- Fixes a belt idler under the floor of a small rotary table's cradle. The idler is a plain ball bearing, 12 x 32 x 14 mm, that runs on the belt's back.
- From the floor down: a spacer 7 mm long, 16 mm across, with a 12.1 mm bore; then the bearing, whose inner ring is about 18 mm across.
- The floor offers one M5 thread, 8 mm deep.
- The belt pulls sideways with up to about 200 N, 14 mm below the floor.
- Taking the idler out is how the belt is slackened and changed, so it must come off from below with one tool.
- 20 a year.

One M5 screw through a hollow pin does the whole job: undo it, and pin, bearing and spacer come away together.

The pin's 11.98 mm shank centres bearing and spacer. Together they are 21 mm long, and the shank is 20.5 mm, so it never touches the floor. The head therefore presses the bearing's inner ring against the spacer, and the spacer against the floor. The head is 16 mm across, inside the inner ring's rim, so the outer ring runs free. It is 2.5 mm thick.

The belt tips the stack with 200 × 0.014 = 2.8 N m. Over the spacer's 8 mm radius that needs 350 N of clamping. Only friction keeps the stack from sliding, which asks for more: at a coefficient of 0.1, 200 / 0.1 = 2000 N. An M5 screw tightened to 5 N m gives about 5000 N.

C45 bar suits it: turned, drilled 5.5 mm and parted off in one clamping, then faced on the head and blackened. A 0.5 mm chamfer leads the shank in.

CAD program (OpenSCAD, mm):

```openscad
// Idler pin. Its head clamps the idler's inner ring on a spacer. With it out, the belt comes off over the pulleys' rims.
// Drawn upside down: z = 0 is the head's clamping face, 21 mm below the floor when fitted, and the shank's end at -z points up to the floor.

$fn = 96;
eps = 0.01;

CLEARANCE = 5.5;  // M5
LEAD_IN = 0.5;  // chamfer of bores, spigots and shaft ends
RING_NIP = 0.5;  // gap that leaves the clamping force to the bearing rings; here between shank and floor
FIXED_T = 25;
THRUST_BEARING = [12, 28, 8];
RETAINER_SPIGOT = 2.5;
THRUST_SEAT = 2 * THRUST_BEARING[2] + RETAINER_SPIGOT - RING_NIP;
SPACER_D = 16;
SPACER_L = FIXED_T - THRUST_SEAT;
IDLER_BEARING = [12, 32, 14];
IDLER_HEAD = 2.5;
IDLER_DROP = SPACER_L + IDLER_BEARING[2];
IDLER_SHANK_D = IDLER_BEARING[0] - 0.02;
IDLER_SHANK_L = IDLER_DROP - RING_NIP;

module disc(d, z0, z1) {
    translate([0, 0, z0])
        cylinder(d = d, h = z1 - z0);
}

module pin() {
    difference() {
        union() {
            hull() {
                disc(IDLER_SHANK_D - 2 * LEAD_IN, -IDLER_SHANK_L, 0);
                disc(IDLER_SHANK_D, -IDLER_SHANK_L + LEAD_IN, 0);
            }
            disc(SPACER_D, 0, IDLER_HEAD);
        }
        disc(CLEARANCE, -IDLER_SHANK_L - eps, IDLER_HEAD + eps);
    }
}

pin();
```
